Between the cheeks of a mower's towing bracket, a tie is wanted on the side toward the machine. It ties the cheeks together and gives a hold for a hand or a light strap.

- Datum: the side of the machine's control cover, midway between the cheeks, 104 mm above the bracket's base.
- The cheeks' inner faces are 128 mm apart.
- One cheek has a window at this height that starts 61 mm from the datum.
- A 12 mm cross bolt runs between the cheeks, 95 mm out and 28 mm down.
- A rubber buffer, 36 mm in diameter and 14 mm high, sits on the inner face of the cheek with the window, its centre 38 mm out and 23 mm up.
- The cover's top lies 12 mm below the datum, so fingers or a strap can pass behind the part. The cover lifts straight up past this part and must not touch it.
- Load: 300 N by hand or strap. The recovery hook has its own bar.
- No sharp edges; outdoor use; 300 a year.

A round bar bent to a U gives a smooth hold from one piece. I use S235, 20 mm in diameter, bent cold and later welded and painted with the bracket.

The legs' centres are 108 mm apart, so the bow is 128 mm wide outside and its legs lie against both cheeks. The closed side stands 3 mm from the cover. The legs end 84 mm out, short of the cross bolt.

At the brief's place, the rubber buffer runs into the bow: the bar's top is 10 mm above the datum and the buffer's lowest point only 5 mm, so they overlap by almost 5 mm. I ask the designer of the cheek with the window to move the buffer and its hole up 7 mm before the bracket is made, which leaves a gap of 2 mm. The bow is drawn for that place, and doesn't fit without the move.

A plain square cut leaves sharp rims at the legs' ends, where a hand can reach them. Both rims therefore have a 1 mm chamfer, made before the bow is welded in.

The bends have a centre-line radius of 40 mm, twice the bar's diameter, which leaves a straight grip of 28 mm and straight legs of 31 mm.

A pull of 300 N in the middle gives at most 300 × 108 / 4 = 8.1 Nm, or 10 MPa in the bar. The joint is the weaker point: on the cheek with the window, only the first 8 mm of the straight leg meets solid plate. The bow therefore stays out of the recovery load.

CAD program (CadQuery, mm):

```python
"""Tow bow. The origin is on the bar's centre line, in the middle of the closed side, 13 mm out from the brief's datum; Y points away from the machine, Z up."""

import cadquery as cq

CHEEK_T = 20
TOW_X = (372, 540)
BOW_D = 20
BOW_R = 40
BOW_DEPTH = 71
BOW_HALF = (TOW_X[1] - TOW_X[0] - 2 * CHEEK_T - BOW_D) / 2


def make_tow_bow():
    path = (
        cq.Workplane("XY")
        .moveTo(-BOW_HALF, BOW_DEPTH)
        .lineTo(-BOW_HALF, BOW_R)
        .tangentArcPoint((-BOW_HALF + BOW_R, 0), relative=False)
        .lineTo(BOW_HALF - BOW_R, 0)
        .tangentArcPoint((BOW_HALF, BOW_R), relative=False)
        .lineTo(BOW_HALF, BOW_DEPTH)
    )
    return (
        cq.Workplane("XZ", origin=(-BOW_HALF, BOW_DEPTH, 0))
        .circle(BOW_D / 2)
        .sweep(path)
        .faces(">Y")
        .edges()
        .chamfer(1)  # the rims of both legs' ends, which a hand can reach
    )


result = make_tow_bow()
```
